The window of a vacuum chamber is a toughened glass disc, 98 mm across and 8 mm thick, which lies on an O-ring and is retained by a steel frame with an 82 mm opening. Spacers hold the frame 1.2 mm in front of the glass, and the part that fills this gap must keep steel off the glass and press the disc gently onto its O-ring until the vacuum takes over. It sits in room air, must leave the view through the chamber's 76 mm port free, and is wanted 2,000 times a year.

The gasket does not seal the vacuum; it is a soft spring between steel and glass. NBR sheet is cheap and sufficient in room air, and a steel-rule die cuts the ring in one stroke.

Sheet of 1.5 mm in a gap of 1.2 mm is squeezed by 0.3 mm, or a fifth. That keeps the disc on its O-ring when the chamber is vented, and the spacers prevent the screws from pressing harder.

The outside is 98 mm, like the glass, so the edge of the disc is covered as well. The inside is 82 mm, like the frame's opening. Rubber keeps its volume, so the squeezed band widens from 8 to about 10 mm and up to 1 mm of it shows inside the frame; that leaves about 80 mm clear, more than the 76 mm of the port behind the glass. Between the outside and the inside lies a band 8 mm wide, which spreads the force evenly round the rim.

CAD program (build123d, mm):

```python
"""Glass gasket."""

import math
from build123d import *

UP = (0, 0, 1)
RIGHT = (1, 0, 0)
BACK = (0, 1, 0)
ADD = Mode.ADD
CUT = Mode.SUBTRACT
GLASS_D = 98
GLASS_GASKET = 1.5


def stand(point, way=UP):
    """The place of a piece whose own z axis points this way."""
    return Plane(origin=point, x_dir=BACK if way[0] else RIGHT, z_dir=way).location


def rods(points, way, d, length, mode=ADD, draft=0):
    """Cylinders from these points along a way; with draft they narrow as they go."""
    with Locations(*[stand(p, way) for p in points]):
        foot = (Align.CENTER, Align.CENTER, Align.MIN)
        if draft:
            Cone(d / 2, d / 2 - length * math.tan(math.radians(draft)), length, align=foot, mode=mode)
        else:
            Cylinder(d / 2, length, align=foot, mode=mode)


def holes(points, way, d, length):
    rods(points, way, d, length, CUT)


def stack(*steps):
    """A plain round body: steps of (diameter, from z, to z)."""
    for d, z0, z1 in steps:
        rods([(0, 0, z0)], UP, d, z1 - z0)


outside = GLASS_D
bore = 82
z0 = 0
z1 = GLASS_GASKET

with BuildPart() as piece:
    stack((outside, z0, z1))
    holes([(0, 0, z0)], UP, bore, z1 - z0)

result = piece.part
```
